Please design the blank for the plate that identifies a switchgear lineup. Its marking is a separate job.

It sits on the front of a powder-coated steel door, 1050 mm wide, above a window. The flat area free for it runs from just over the window, 1930 mm above the floor, to the door's top bend at 2260 mm. The plate's middle is to be 2060 mm above the floor. The door has no holes for it, and its inside is not to be touched.

The lineup stands indoors in air of 0 to 40 °C. The door is opened and shut by hand, and the plate must stay put for the life of the cabinet. One goes on each lineup, 40 a year.

With no holes in the door, the plate has to be glued, so it should be light and flat. A 1 mm sheet of aluminium 5052 weighs 254 x 64 x 1 mm x 2.7 g/cm³ = 44 g. That is less than half a newton on 160 cm² of adhesive. Aluminium also needs no paint against rust indoors.

The blank is 254 x 64 mm. Centred at 2060 mm it spans 2028 to 2092 mm, well clear of the window and of the door's top edge. The corners are rounded to 3 mm, so that no sharp point catches a cloth or starts to lift.

It is laser cut, since 40 a year don't pay for a die. There are no holes or folds, and the whole back is left for the glue.

CAD program (build123d, mm):

```python
"""Nameplate. The origin is the middle of its back, 2060 above the floor; z points up and the door lies toward +y."""

from build123d import *

NAMEPLATE_SIZE = (254, 64)
NAMEPLATE_T = 1


def plane_at(axis, at):
    return {"x": Plane.YZ.offset(at), "y": Plane.XZ.offset(-at), "z": Plane.XY.offset(at)}[axis]


def pull(sketch, axis, start, end, mode):
    extrude(sketch, amount=end - start, dir=tuple(float(axis == a) for a in "xyz"), mode=mode)


def pads(axis, start, end, size, at=((0, 0),), r=0, mode=Mode.ADD):
    with BuildSketch(plane_at(axis, start)) as sketch:
        with Locations(*at):
            if r:
                RectangleRounded(*size, r)
            else:
                Rectangle(*size)
    pull(sketch.sketch, axis, start, end, mode)


size = NAMEPLATE_SIZE
t = NAMEPLATE_T

with BuildPart() as plate:
    pads("y", -t, 0, size, r=3)

result = plate.part
```
